- Clamps a vacuum fitting through a chamber lid 10 to 20 mm thick. One nut must serve every lid.
- Datum: the clamping face of the fitting's flange, outside the lid.
- The stem has a plain 12.5 mm shank up to 20.9 mm, then M12 x 1 thread to 29.9 mm, with a short relief at its start.
- Stack on the shank: 3 mm gasket, lid, 3 mm gasket, 1.5 mm washer of 24 mm diameter. The washer slides over the shank.
- Both gaskets are to be squeezed 20%, which takes about 370 N.
- Tightened with an ordinary spanner from inside the chamber, in resin vapour and vacuum.
- Yearly need: 20,000.

Squeezed, the stack is lid + 6.3 mm. On a 10 mm lid the washer's face is at 16.3 mm, 4.6 mm short of the thread. A plain nut would jam on the shank with any lid under 14.6 mm.

So one side has a 13.2 mm recess, 4.8 mm deep, that passes over the shank. On lids above 15 mm the nut is turned round and its threaded side goes first. At 20 mm the face is at 26.3 mm, and about 2 full threads engage after the chamfers. At 370 N their shear stress is under 10 MPa.

The nut is 9 mm high and 17 mm across flats, a standard spanner size that leaves 1.9 mm of wall round the recess. Stainless 304 stands the vapour. The shape has no undercut, so it is cold headed, then drilled and tapped; at this volume that wastes far less steel than turning.

CAD program (build123d, mm):

```python
"""Lid nut. Origin at the centre of its recessed face, not at the flange; z runs toward the threaded side."""

from build123d import *

LID_THREAD = 12
LID_NUT_AF = 17
LID_NUT_H = 9
LID_NUT_SINK = 12.8
RECESS_D, RECESS_SINK = 13.2, 14.4  # the nut's recess passes over the shank; for a lid over 15 the nut is turned round
RECESS_DEPTH = 4.8


def turned(outline, axis=Axis.Z, mode=Mode.ADD, blends=(), radius=1):
    """Revolves an outline, closed to its axis, into the part being built; blends are the corners to round."""
    plane = Plane.YX if axis == Axis.X else Plane.XY if axis == Axis.Y else Plane.XZ
    ends = [(0, at) for d, at in (outline[-1], outline[0]) if d]
    with BuildSketch(plane) as half:
        Polygon(*[(d / 2, at) for d, at in outline], *ends, align=None)
        for d, at in blends:
            fillet(half.vertices().sort_by_distance((d / 2, at))[0], radius)
    revolve(half.sketch, axis, mode=mode)


def prism(plane, across_flats, length, sides=6, rotation=0, mode=Mode.ADD):
    with BuildSketch(plane) as flats:
        RegularPolygon(across_flats / 2, sides, major_radius=False, rotation=rotation)
    extrude(flats.sketch, length, mode=mode)


def nut_outline(across_flats, height):
    """The cones that break a nut's corners."""
    face, corner, cone = across_flats - 0.4, across_flats * 1.2, across_flats / 15
    return [(face, 0), (corner, cone), (corner, height - cone), (face, height)]


NUT_RECESS = [(RECESS_SINK, 0), (RECESS_D, (RECESS_SINK - RECESS_D) / 2), (RECESS_D, RECESS_DEPTH)]

with BuildPart() as nut:
    prism(Plane.XY, LID_NUT_AF, LID_NUT_H)
    turned(nut_outline(LID_NUT_AF, LID_NUT_H), mode=Mode.INTERSECT)
    turned(NUT_RECESS, mode=Mode.SUBTRACT)
    with Locations((0, 0, LID_NUT_H)):
        CounterSinkHole(LID_THREAD / 2, LID_NUT_SINK / 2, counter_sink_angle=90)

result = nut.part
```
